A child switches this toy quadcopter on with a fingertip from underneath. The switch sits deep inside, so a piece has to carry the push up to it. Heights are from the belly's outer face.

- Belly: a conical dish, 8.4 mm wide at the face and 6 mm at its bottom, 1.2 mm up. From there a bore runs up through a guide that ends at 6 mm. The bore is 4.3 mm wide below and 4.4 mm at the top.
- Switch: its plunger, 3 mm across, points down and ends at 12.7 mm. It moves 0.25 mm.
- The piece is dropped in from above before the switch goes on, and must not fall out.

It must neither stand proud of the belly nor hold the switch pressed when sizes stray. One per craft, 100,000 a year.

The push has to travel 12.7 mm from the belly to the switch, so the button is a long pin, injection moulded in ABS.

A shoulder, 5.6 mm across, rests on top of the guide and stops the pin from falling out. It is also where the mould parts: the pin tapers slightly away from it in both directions. The lower part is at most 4 mm across, which leaves 0.2 mm or more all round in the bore.

The face lies 0.2 mm inside the belly, where a flat surface can't press it, and the dish lets a fingertip reach it. The upper end stops 0.5 mm short of the plunger, so stray sizes don't load the switch. A full press is then 0.5 + 0.25 = 0.75 mm.

A 2 mm bore from above keeps the wall near 1 mm and avoids a sink mark in the face. The remaining rim still meets the 3 mm plunger.

CAD program (OpenSCAD, mm):

```openscad
// Power button. A hollow pin whose face lies sunk in a dish of the belly. It hangs on its shoulder, clear of the switch by more than their sizes stray.
// Z is the height above the floor that the craft stands on; the belly's outer face is at z = 12.

$fn = 96;

STOUT = 1.2;
BELLY = 12;
BOARD_Z = 29;
BUTTON_D = 4;
BUTTON_GUIDE = 18;
BUTTON_SUNK = 0.2;
BUTTON_GAP = 0.5;
SWITCH_HIGH = 4.3;

r = BUTTON_D / 2;
face = BELLY + BUTTON_SUNK;
seat = BOARD_Z - SWITCH_HIGH - BUTTON_GAP;

module button() {
    rotate_extrude()
        polygon([
            [0, face],
            [r - 0.5, face],
            [r - 0.1, face + 0.4],
            [r, BUTTON_GUIDE],
            [r + 0.8, BUTTON_GUIDE],
            [r + 0.7, BUTTON_GUIDE + STOUT],
            [r + 0.1, BUTTON_GUIDE + STOUT],
            [r, seat],
            [1, seat],
            [0.85, face + STOUT],
            [0, face + STOUT]
        ]);
}

button();
```
